- Job: the driven wheel of the second of three gear stages in a drum motor. It brings 131 rpm down to about 74.
- Datum: a shoulder on its shaft, z along the seat.
- Shaft: ground seat 40.02 in diameter, 70 long, ending at a circlip; parallel key 12 x 8 x 63.
- Driving pinion: 31 teeth, normal module 2.5, 20 degrees, 13-degree right-hand helix, from z = -5 to 41, on an axis 110.3 away.
- The drum's bore passes 81 mm from this shaft's axis; keep 5 clear.
- From z = 52 to 77 another wheel comes within 32 mm of the axis.
- Torque 280 N m, in one direction, in gear oil.
- Make 600 a year.

The speeds and the centre distance give 55 teeth, left-handed. Their tips stand at a radius of 73, 8 mm inside the drum's bore.

The tooth force is 280 / 0.0706 m = 4.0 kN. With a face of 36 mm the root sees roughly 4,000 / (36 x 2.5 x 0.42) = 105 MPa. I use 16MnCr5, hobbed, case-hardened and ground, for wear under continuous running. The pinion overlaps the face by 5 mm at each side, so small axial errors cost no contact.

The teeth sit at the shoulder end. A hub continues to the full 70 mm, so shoulder and circlip trap the wheel without a spacer. The hub is 58 across, 3 mm clear of the neighbouring wheel. The keyway runs right through, as broaching needs. The key bears at 14,000 N / (51 x 3 mm) = 92 MPa, even without help from the press fit.

The model, in CadQuery:

```python
"""Second wheel. z = 0 is the middle of the teeth; the shaft's shoulder is at z = -18."""

from math import acos, atan, cos, degrees, pi, radians, sin, tan
import cadquery as cq

EDGE = 1
KEY = {40: (12, 8, 63, 5, 3.3)}
KEY_CORNER = 0.3  # radius at the floor of seat and keyway
PRESSURE_ANGLE, HELIX, TIP_CHAMFER, THINNING = 20, 13, 1, 0.12  # each tooth is thinned by half the backlash
ROOT_ROUND = 0.42  # modules: what a hob of ISO 53 profile A generates
MODULE_2 = 2.5
SECOND_WHEEL_TEETH = 55
SECOND_WHEEL_W = 36
SECOND_HUB_D, SECOND_HUB_L = 58, 70
SECOND_SEAT_D = 40


def polar(r, angle):
    return cq.Vector(r * cos(radians(angle)), r * sin(radians(angle)))


def keyway(d, z0, z1):
    return (
        cq.Workplane("XY", origin=(0, 0, z0))
        .box(d / 2 + KEY[d][4], KEY[d][0], z1 - z0, centered=(False, True, False))
        .edges("|Z").edges(">X").fillet(KEY_CORNER)
    )


def pitch_radius(module, teeth, helix=0):
    return module * teeth / 2 / cos(radians(helix))


def gap_outline(module, teeth, helix=0):
    """The gap between two involute teeth, centred on x, rounded at their roots and open past their tips."""
    pitch_r, pressure = pitch_radius(module, teeth, helix), atan(tan(radians(PRESSURE_ANGLE)) / cos(radians(helix)))
    base_r, root_r, mouth_r = pitch_r * cos(pressure), pitch_r - 1.25 * module, pitch_r + 1.15 * module
    lean, rounding = acos(base_r / root_r), module * ROOT_ROUND
    foot_r = root_r + rounding * (1 - sin(lean))

    def half(r):
        roll = acos(base_r / r)
        return degrees(pi / 2 / teeth + THINNING / 2 / pitch_r + tan(roll) - roll - tan(pressure) + pressure)

    radii = [foot_r + (mouth_r - foot_r) * (k / 5) ** 1.5 for k in range(6)]
    floor = half(foot_r) - degrees(rounding * cos(lean) / root_r)

    def flank(side):
        return cq.Edge.makeSpline([polar(r, side * half(r)) for r in radii])

    def root(side):
        return cq.Edge.makeTangentArc(
            polar(root_r, side * floor), polar(1, side * (floor + 90)), polar(foot_r, side * half(foot_r))
        )

    mouth = cq.Edge.makeThreePointArc(polar(mouth_r, -half(mouth_r)), polar(mouth_r, 0), polar(mouth_r, half(mouth_r)))
    bottom = cq.Edge.makeThreePointArc(polar(root_r, floor), polar(root_r, 0), polar(root_r, -floor))
    return cq.Wire.assembleEdges([mouth, flank(1), root(1), bottom, root(-1), flank(-1)])


def tooth_gaps(module, teeth, width, helix):
    """What the hob takes from a blank about z = 0, where a tooth is centred on x. A positive helix is right-handed."""
    run = width + 2 * TIP_CHAMFER
    twist = degrees(run * tan(radians(helix)) / pitch_radius(module, teeth, helix))
    face = cq.Face.makeFromWires(gap_outline(module, teeth, helix))
    gap = cq.Solid.extrudeLinearWithRotation(
        face, cq.Vector(0, 0, 0), cq.Vector(0, 0, run), twist
    ).translate(cq.Vector(0, 0, -run / 2))
    return (
        cq.Workplane("XY")
        .polarArray(0, 180 / teeth - twist / 2, 360, teeth)
        .eachpoint(lambda place: gap.moved(place))
    )


SECOND_HUB_X = (-SECOND_WHEEL_W / 2, -SECOND_WHEEL_W / 2 + SECOND_HUB_L)


def second_wheel_blank():
    (start, end), bore_r, hub_r = SECOND_HUB_X, SECOND_SEAT_D / 2, SECOND_HUB_D / 2
    tip_r = pitch_radius(MODULE_2, SECOND_WHEEL_TEETH, HELIX) + MODULE_2
    face = start + SECOND_WHEEL_W
    return (
        cq.Workplane("XZ")
        .moveTo(bore_r, start + EDGE)
        .lineTo(bore_r + EDGE, start)
        .lineTo(tip_r - TIP_CHAMFER, start)
        .lineTo(tip_r, start + TIP_CHAMFER)
        .lineTo(tip_r, face - TIP_CHAMFER)
        .lineTo(tip_r - TIP_CHAMFER, face)
        .lineTo(hub_r + 2, face)
        .tangentArcPoint((hub_r, face + 2), relative=False)
        .lineTo(hub_r, end - EDGE)
        .lineTo(hub_r - EDGE, end)
        .lineTo(bore_r + 0.5, end)
        .lineTo(bore_r, end - 0.5)
        .close()
        .revolve(360, (0, 0, 0), (0, 1, 0))
    )


slot = keyway(SECOND_SEAT_D, *SECOND_HUB_X)
wheel = (
    second_wheel_blank()
    .cut(slot)
    .cut(tooth_gaps(MODULE_2, SECOND_WHEEL_TEETH, SECOND_WHEEL_W, -HELIX))
)

result = wheel
```
